Each culture flask carries its identity on its clear polystyrene base plate, and users write on it too.

- Printed and written area: at least 25 × 60 mm.
- The plate is also a viewing window of 172 cm²; no more than 16% of it may be covered.
- The surface is flat and recessed 0.5 mm. The flask lies on the rim around it, so nothing may stand proud of the recess.
- Free field: 36 × 80 mm, with a raised angle at one corner as a guide for placing.
- Wiped with 70% ethanol, gamma sterilised, kept at 4 to 37 °C, and often damp.
- Must stay on for the life of the flask, which is used once.
- Quantity: 500,000 a year.

Damp and ethanol rule out plain paper. White self-adhesive polyester stands both and gives a contrasting ground for print and pen. It is die cut from coated roll, which suits a flat piece in this quantity.

At 32 × 72.5 mm it gives a margin round the required text and covers 23 cm², or 13% of the window. It is 0.1 mm thick, well inside the 0.5 mm recess, so the flask never rests on it. The corners are rounded to 2 mm, because a sharp corner is the first place that wiping lifts.

The part in CadQuery (millimetres):

```python
"""Label."""

import cadquery as cq

LABEL_W = 32
LABEL_L = 72.5
LABEL_T = 0.1
LABEL_R = 2

result = (
    cq.Workplane("XY")
    .rect(LABEL_W, LABEL_L)
    .extrude(LABEL_T)
    .edges("|Z")
    .fillet(LABEL_R)
)
```
